The hollow shaft of a robot joint's motor turns at 3,030 rpm and passes up to 2.6 N m to a strain wave gear, around a 17 mm tube that must not touch it. From the inner face of its front bearing (25 x 37 x 7, lying from −7 to 0 mm): the gear's wave generator lies from −36 to −19 and needs holding endways: its bore of 24 mm, with two flats 22.9 mm apart, starts at −30.4, behind a 28 mm recess with a seal beyond −33; the magnet ring, 51 mm bore, lies from 7 to 20; a second such bearing from 28 to 35; a brake hub bored 23.96 mm from 38.1 to 48.4; and a code ring bored 23.5 mm, whose inner web must rest at 51.6. Sixty a year.

The tube fixes the inside. A 20.5 mm bore clears it by 1.75 mm all round, and the rest is a row of seats that grow toward the magnets, so everything slides on from its own end.

I turn the shaft from 42CrMo4 and grind the seats. The bearings sit on 25.01 mm against 27.5 mm shoulders. The magnets are bonded on 50.94 mm against a 54 mm collar. The brake hub presses onto 24.02 mm, and the code ring's web rests on the shaft's end, which sets its place.

The wave generator presses 0.04 mm onto its seat up to a shoulder. Two milled flats, 22.6 mm across, back up the press fit, and a snap ring in a 23.2 mm groove holds it endways.

The wall under the flats is only 1.05 mm, but 2.6 N m gives about 3.5 MPa of shear there.

The model, in build123d:

```python
"""Large motor shaft. The wave generator is pressed on to the shoulder, backed up by two flats and retained by a snap ring.
The brief's 0, the front bearing's inner face, is at z = -24 here."""

from collections import namedtuple
from types import SimpleNamespace
from build123d import *

LEAD_IN = 0.4
SLIP, BOND, TIGHT = 0.04, 0.06, 0.02  # on diameter: a pilot's play, a bond line, a press fit
DECK_Z = 6
PILOT = 2
PRELOAD = 1.2
SHIELD_LIP = 1.2
BOARD = 1.6
MIDDLE_POST = 10
COVER_PLATE = 1
ENCODER_GAP = 1.4
BUSH_COLLAR = 3
TUBE_BEARING = 4
CODE_WEB = 1
LINING = 0.5
PRESSURE_WASHER = 0.8
BRAKE_SHIM = 0.5
GROOVE_PLAY = 0.1
LIP_SEAL = 3
SNAP_LAND = 1.2
WaveWasher = namedtuple("WaveWasher", "bore d thickness waves fitted free newtons")
STAR_GAP = 0.8
CATCH_FLOOR = 1
CATCH_OVERRUN, CATCH_UNREAMED = 1, 0.5
LARGE = SimpleNamespace(
    name="Large", d=120, wall=4, out=62, port=68.5, port_d=116, seam_d=114, spigot_d=107, spigot_play=0.08, seam_screws=16,
    rim_z=46, rim_slope=14, cap_z=73, cap_edge=9,
    gear=25, gear_d=110, gear_z=-33, hat=3, tooth_d=63, race_d=90, race_z=-53, spline_d=85, hub_d=104,
    screw=4, fixed_circle=102, output_circle=77, screws=12, fixed_length=30, output_length=20,
    wave_length=17, cam=7, wave_flats=22.6, wave_tight=0.04, snap=(1.2, 23.2, 1.75), preload=WaveWasher(31.6, 36.6, 0.5, 3, PRELOAD, 2.1, 55),
    floor_z=-24, stator_d=85, stator_bore=63, stack=13, stack_z=-17, winding=5.5, winding_d=80.6, room_d=82, rotor_bore=51, sleeve_d=94,
    bearing="6805", shaft_d=25, bearing_d=37, bearing_w=7, shaft_bore=20.5, tube_d=17, tube_tight=0.06, tube_bearing="6703", tube_bearing_d=23, seal_d=28,
    shield_d=108, shield=4, boss_d=44, flat=47, post_circle=100, low_post=20, top_post=20,
    hub_tight=0.06, neck_d=28, flats=26.4, shim_d=40, disc_d=42, disc=2, star_d=60, star_root=48, star=2, clutch=(0.55, 0.7, 1.4, 145), circlip=(1.5, 26.6, 3.2, 4.7, 2),
    reader="iC-MU150", pole=1.5, code=4, code_d=35, catch_r=32, catch_angle=-50, catch_d=8, stem_d=2.5, guide_d=15,
    plate_d=64, plate_flat=25, sockets={"J1": (0, -41, 0), "J2": (34, -1, 90), "J3": (34, 26, 90), "J4": (39, -20, 90), "J5": (-26, -35, 90)},
    rated=67, peak=150, motor="85 x 13, 48 V, 1.4 N m, 0.11 N m/A, 3100 rpm",
    grams=dict(stator=332, rotor=120, flexspline=120, spline=150, wave=122, outer=400, inner=350, snap=1.2, code=17, balls=22, steady=4, circlip=2.7))
SMALL = SimpleNamespace(
    name="Small", d=78, wall=3.5, out=51.7, port=47.5, port_d=75, seam_d=73, spigot_d=68, spigot_play=SLIP, seam_screws=8,
    rim_z=27, rim_slope=19, cap_z=57, cap_edge=11,
    gear=14, gear_d=70, gear_z=-28, hat=2.5, tooth_d=35, race_d=54, race_z=-44, spline_d=50, hub_d=66,
    screw=3, fixed_circle=64, output_circle=44, screws=8, fixed_length=22, output_length=16,
    wave_length=14, cam=5.5, wave_flats=13, wave_tight=0.03, snap=(1, 13.4, 1.3), preload=WaveWasher(20.2, 23.6, 0.3, 3, PRELOAD, 2, 25),
    floor_z=-21, stator_d=50, stator_bore=35, stack=14, stack_z=-15.5, winding=4, winding_d=46.8, room_d=48, rotor_bore=26, sleeve_d=57,
    bearing="6802", shaft_d=15, bearing_d=24, bearing_w=5, shaft_bore=11, tube_d=10, tube_tight=0.05, tube_bearing="6700", tube_bearing_d=15, seal_d=17,
    shield_d=68, shield=3, boss_d=28, flat=28, post_circle=60, low_post=15, top_post=10,
    hub_tight=0.05, neck_d=17, flats=16, shim_d=24, disc_d=26, disc=1.2, star_d=39, star_root=31, star=1.5, clutch=(0.3, 0.4, 0.8, 37), circlip=(1, 16.2, 2.3, 3.8, 1.7),
    reader="iC-MU", pole=1.28, code=3, code_d=30, catch_r=21, catch_angle=108, catch_d=6, stem_d=2, guide_d=12,
    plate_d=40, plate_flat=13, sockets={"J1": (-9, -25, 90), "J2": (20, 0, 180), "J3": (20, 14, 180), "J4": (-27, 11, 90)},
    rated=7.8, peak=28, motor="50 x 14, 48 V, 0.42 N m, 0.1 N m/A, 4000 rpm",
    grams=dict(stator=130, rotor=55, flexspline=35, spline=42, wave=33, outer=150, inner=115, snap=0.4, code=13, balls=7, steady=2, circlip=0.8))
for size in (LARGE, SMALL):
    size.r = size.d / 2
    size.end_d = size.shaft_d - 1
    size.code_bore = size.end_d - 0.5
    size.shield_z = DECK_Z + size.shield
    size.rear_z = DECK_Z - PILOT
    size.boss_z = size.rear_z + size.bearing_w + PRELOAD + SHIELD_LIP
    size.board_z = size.shield_z + size.low_post
    size.shaft_z = size.board_z - ENCODER_GAP - CODE_WEB
    size.code_z = size.board_z - ENCODER_GAP - size.code
    size.hub_z, size.hub_top = size.boss_z + 0.7, size.code_z - 0.2
    size.star_z = size.hub_top - size.disc - LINING - size.star
    size.washer_z = size.star_z - LINING - PRESSURE_WASHER
    size.shim_z = size.washer_z - size.clutch[1] - BRAKE_SHIM
    size.clip_z = size.shim_z - size.circlip[0]
    size.groove = (size.circlip[1], size.clip_z, size.shim_z + GROOVE_PLAY)
    size.guide_z, size.catch_seat = size.star_z - STAR_GAP, size.rear_z + CATCH_FLOOR
    size.catch_z = size.catch_seat + CATCH_UNREAMED + CATCH_OVERRUN
    size.race_bore = size.tooth_d + 3
    size.plate_z = size.board_z + BOARD + MIDDLE_POST
    size.solenoid_z = size.plate_z + COVER_PLATE
    size.post_z = size.solenoid_z + size.top_post
    size.wave_z = 2 - size.out
    size.nose_z, size.wave_top = size.wave_z + LIP_SEAL + 0.2, size.wave_z + size.wave_length
    size.snap_z = size.nose_z + SNAP_LAND
    size.snap_groove = (size.snap[1], size.snap_z, size.snap_z + size.snap[0] + GROOVE_PLAY)
    size.journal_d = size.shaft_d + 0.01
    size.hub_bore = size.end_d + TIGHT - size.hub_tight
    size.tube_ground = size.tube_d - 0.01
    size.tube_z = -size.out - 5
    size.tube_length = size.plate_z - BUSH_COLLAR + TUBE_BEARING - size.tube_z
    size.bush_d = size.tube_bearing_d + 3


def outline(points, plane=Plane.XY):
    """A face through corners (u, v); (u, v, radius) is reached on an arc."""
    with BuildSketch(plane) as sketch:
        with BuildLine():
            for a, b in zip(points, points[1:] + points[:1]):
                if len(b) == 3:
                    RadiusArc(a[:2], b[:2], b[2])
                elif a[:2] != b:
                    Line(a[:2], b)
        make_face()
    return sketch.sketch


def half_section(points):
    """Corners (diameter, z) of a round piece."""
    return outline([(p[0] / 2, *p[1:]) for p in points], Plane.XZ)


def stepped(outside, inside, lead=LEAD_IN):
    """Half section of a turned piece from its corners (diameter, z), both lists upward, with a lead-in on every square edge that has room for it."""
    corners, points = outside + inside[::-1], []
    for a, b, c in zip(corners[-1:] + corners, corners, corners[1:] + corners[:1]):
        before, after = Vector((b[0] - a[0]) / 2, b[1] - a[1]), Vector((c[0] - b[0]) / 2, c[1] - b[1])
        if b[0] and abs(before.dot(after)) < 1e-9 and before.cross(after).Z > 0 and min(before.length, after.length) > 2.4 * lead:
            points += [(b[0] + 2 * v.X, b[1] + v.Y) for v in (-lead * before.normalized(), lead * after.normalized())]
        else:
            points.append(b)
    return half_section(points)


def land(d, z0, z1):
    return [(d, z0), (d, z1)]


def block(x, y, z, radius=0, about=Axis.Z, mode=Mode.ADD):
    """A box between limits, with the edges along one axis rounded."""
    box = Solid.make_box(x[1] - x[0], y[1] - y[0], z[1] - z[0], Plane((x[0], y[0], z[0])))
    add(box.fillet(radius, box.edges().filter_by(about)) if radius else box, mode=mode)


def span(width, middle=0):
    return middle - width / 2, middle + width / 2


s = LARGE

shoulder, rotor_top, (floor_d, low, high) = s.shaft_d + 2.5, s.stack_z + s.stack, s.snap_groove
with BuildPart() as shaft:
    revolve(stepped(land(s.end_d + s.wave_tight, s.nose_z, s.wave_top) + land(s.journal_d, s.wave_top, s.floor_z) + land(shoulder, s.floor_z, s.stack_z - 2)
                    + land(s.rotor_bore + 3, s.stack_z - 2, s.stack_z) + land(s.rotor_bore - BOND, s.stack_z, rotor_top)
                    + land(shoulder, rotor_top, s.rear_z) + land(s.journal_d, s.rear_z, s.hub_z) + land(s.end_d + TIGHT, s.hub_z, s.hub_top)
                    + land(s.code_bore - SLIP, s.hub_top, s.shaft_z),
                    land(s.shaft_bore, s.nose_z, s.shaft_z)), Axis.Z)
    revolve(half_section(land(floor_d, low, high) + land(shoulder, high, low)), Axis.Z, mode=Mode.SUBTRACT)
    for x in ((s.wave_flats / 2, s.shaft_d), (-s.shaft_d, -s.wave_flats / 2)):
        block(x, span(s.shaft_d), (s.nose_z, s.wave_top), mode=Mode.SUBTRACT)

result = shaft.part
```
